Design the lower half of a clip-on battery case for an indoor toy quadcopter, 100,000 a year. In mm from the front end of its underside (y aft, z up), it holds a pouch cell 19 wide, 28 long and 8.5 thick from y = 5.2, its long edges rounded to 2, and meets a lid at z = 12.4 that has four locating tabs inside the side walls at y = 13.6 and 25.6. Above the cell lies a circuit board 16 wide from y = 3.3 to 33.3, its underside at z = 13.6, on which spring contacts press down with 4 N at y = 20, over a foam pad between the board and the cell; a charging socket with a 3.4 round nose comes out at the middle of the back at z = 12.4. The case hangs by its lid between walls 22.5 apart, and a child pushes it aft with a thumb on the underside, then pulls it down with up to 30 N.

A hard case must keep fingers and crashes off the soft cell, so the shell is ABS, moulded with 1.1 mm walls and parted at its rim. It is 22 mm wide and 35 mm long at the rim and narrows by 0.8° a side toward the floor. That clears the bay's walls by 0.25 mm and leaves about 0.27 mm beside the cell at its tightest.

The socket's axis lies on the rim, so half its hole is an open notch and the mould needs no slide.

Two rests ahead of the cell rise to 0.1 mm under the circuit board and stop its front end sinking under the contacts.

For the thumb there is a panel 0.15 mm deep with four cross ribs left standing. The rim gives about 100 mm² of joint, so a 30 N pull is only about 0.3 MPa across the weld to the lid. That counts on the whole rim melting. The weld is ultrasonic, and two flat rims would melt only in patches, so a pointed ridge 0.3 mm high and 0.6 mm wide runs along the middle of the shell's rim, to melt first and spread across it; the lid's rim stays flat. The ridge stops 0.2 mm short of the notches and the socket's hole. Its melt can leave a film of up to 0.09 mm in the seam, which widens the 0.1 mm over the rests to 0.19 mm at most. Shallow notches in the rim are closed from inside by the lid's tabs, and the front lower edge is bevelled by 4.5 mm.

The part in build123d (millimetres):

```python
"""Pack shell, placed as in the quadcopter: the brief's datum, the underside's front end before it is bevelled, is at y = -13, z = 3."""

import math
from build123d import *

LEFT = 1
RIGHT = -1
DRAFT = 0.8
PLAY = 0.1
PACK_L = 35
PACK_W = 22
PACK_FRONT = -13
PACK_BOTTOM = 3
PACK_TOP = 18.4
PACK_CORNER = 2
PACK_BEVEL = 4.5
PACK_CHAMFER = 1.2
PANEL_YS, PANEL_WS, PANEL_DEPTH = (-7.6, 1.4), (10, 13), 0.15
GRIP_RIBS, GRIP_PITCH, GRIP_T, GRIP_W = 4, 1.8, 0.8, 7
SEAM_NOTCH_L, SEAM_NOTCH_H = 2.6, 0.8
RIDGE_W, RIDGE_H, RIDGE_TIP = 0.6, 0.3, 0.05
PACK_WALL = 1.1
LID_T = 1
REST_X = 6
REST_T = 1.2
REST_L = 2.4
TAB_YS = (0.6, 12.6)
CELL_L = 28
CELL_Y = 6.2
BOARD_T = 0.8
JACK_H = 4
JACK_NOSE_D = 3.4
PACK_BACK, PACK_MIDDLE = PACK_FRONT + PACK_L, PACK_FRONT + PACK_L / 2
PACK_BOARD_TOP = PACK_TOP - LID_T
JACK_Z = PACK_SEAM = PACK_BOARD_TOP - JACK_H / 2


def slope(degrees):
    return math.tan(math.radians(degrees))


def drafted(rows):
    """A ruled block through level rectangles (z, x0, x1, y0, y1)."""
    return Solid.make_loft([Wire.make_polygon([(x0, y0, z), (x1, y0, z), (x1, y1, z), (x0, y1, z)]) for z, x0, x1, y0, y1 in rows], ruled=True)


def rib(x0, x1, y0, y1, root, tip, draft=DRAFT):
    """A block that narrows by the draft from its root to its tip."""
    lean = abs(tip - root) * slope(draft)
    return drafted([(root, x0, x1, y0, y1), (tip, x0 + lean, x1 - lean, y0 + lean, y1 - lean)])


def case_loft(wall, z):
    """The pack's drafted outline from the seam to z."""
    with BuildPart() as part:
        for level in (PACK_SEAM, z):
            inset = wall + abs(level - PACK_SEAM) * slope(DRAFT)
            with BuildSketch(Plane.XY.offset(level)), Locations((0, PACK_MIDDLE)):
                RectangleRounded(PACK_W - 2 * inset, PACK_L - 2 * inset, PACK_CORNER - inset)
        loft(ruled=True)
    return part.part


def shell_body(wall):
    floor = PACK_BOTTOM + wall
    with BuildPart() as part:
        add(case_loft(wall, floor))
        split(bisect_by=Plane((0, PACK_FRONT + PACK_BEVEL, PACK_BOTTOM), z_dir=(0, 1, 1)).offset(wall))
        for side in (LEFT, RIGHT):
            split(bisect_by=Plane((side * (PACK_W / 2 - PACK_CHAMFER), 0, PACK_BOTTOM), z_dir=(-side, 0, 1)).offset(wall))
        split(bisect_by=Plane((0, PACK_BACK - PACK_CHAMFER, PACK_BOTTOM), z_dir=(0, -1, 1)).offset(wall))
    return part.part


def jack_port():
    return Solid.make_cylinder(JACK_NOSE_D / 2 + PLAY, 2 * PACK_WALL, Plane((0, PACK_BACK - 1.5 * PACK_WALL, JACK_Z), z_dir=(0, 1, 0)))


def seam_notches():
    """Notches in the shell's rim, which the lid's tabs close from inside."""
    half = PACK_W / 2
    return [rib(x - PACK_WALL, x + PACK_WALL, y - SEAM_NOTCH_L / 2, y + SEAM_NOTCH_L / 2, PACK_SEAM, PACK_SEAM - SEAM_NOTCH_H, 5) for y in TAB_YS for x in (half - PACK_WALL / 2, PACK_WALL / 2 - half)]


def weld_ridge():
    """The ridge along the middle of the rim, which melts into the lid's flat rim; it stops short of the notches and the socket's hole."""
    high, low = PACK_SEAM + 2 * RIDGE_H, PACK_SEAM - RIDGE_H
    notch, port = SEAM_NOTCH_L / 2 + 2 * PLAY, JACK_NOSE_D / 2 + 3 * PLAY
    with BuildPart() as ridge:
        for side, mode in ((1, Mode.ADD), (-1, Mode.SUBTRACT)):  # its outer flank, then its inner one
            for level, width in ((PACK_SEAM, RIDGE_W), (PACK_SEAM + RIDGE_H, RIDGE_TIP)):
                inset = (PACK_WALL - side * width) / 2
                with BuildSketch(Plane.XY.offset(level)), Locations((0, PACK_MIDDLE)):
                    RectangleRounded(PACK_W - 2 * inset, PACK_L - 2 * inset, PACK_CORNER - inset)
            loft(ruled=True, mode=mode)
        add([rib(-PACK_W / 2, PACK_W / 2, y - notch, y + notch, high, low) for y in TAB_YS], mode=Mode.SUBTRACT)
        add(rib(-port, port, PACK_MIDDLE, PACK_BACK, high, low), mode=Mode.SUBTRACT)
    return ridge.part


with BuildPart() as shell:
    add(shell_body(0))
    with BuildSketch(Plane.XY.offset(PACK_BOTTOM)):  # the thumb's panel, with its grip ribs
        Polygon(*[(side * PANEL_WS[k] / 2, PANEL_YS[k]) for side, k in ((LEFT, 0), (LEFT, 1), (RIGHT, 1), (RIGHT, 0))], align=None)
        with Locations((0, sum(PANEL_YS) / 2)), GridLocations(0, GRIP_PITCH, 1, GRIP_RIBS):
            SlotOverall(GRIP_W, GRIP_T, mode=Mode.SUBTRACT)
    extrude(amount=PANEL_DEPTH, mode=Mode.SUBTRACT)
    add(shell_body(PACK_WALL), mode=Mode.SUBTRACT)
    for x in (REST_X, -REST_X):  # rests ahead of the cell keep the board's front end from sinking under the contacts
        half, back = REST_T / 2, CELL_Y - CELL_L / 2 - 3 * PLAY
        lean = (PACK_SEAM - PACK_BOTTOM) * slope(DRAFT)
        add(rib(x - half - lean, x + half + lean, PACK_FRONT, back, PACK_BOTTOM, PACK_SEAM) & shell_body(PACK_WALL / 2))
        add(rib(x - half, x + half, back - lean - REST_L, back - lean, PACK_SEAM, PACK_BOARD_TOP - BOARD_T - PLAY))
    add(weld_ridge())
    add([jack_port(), *seam_notches()], mode=Mode.SUBTRACT)

result = shell.part
```
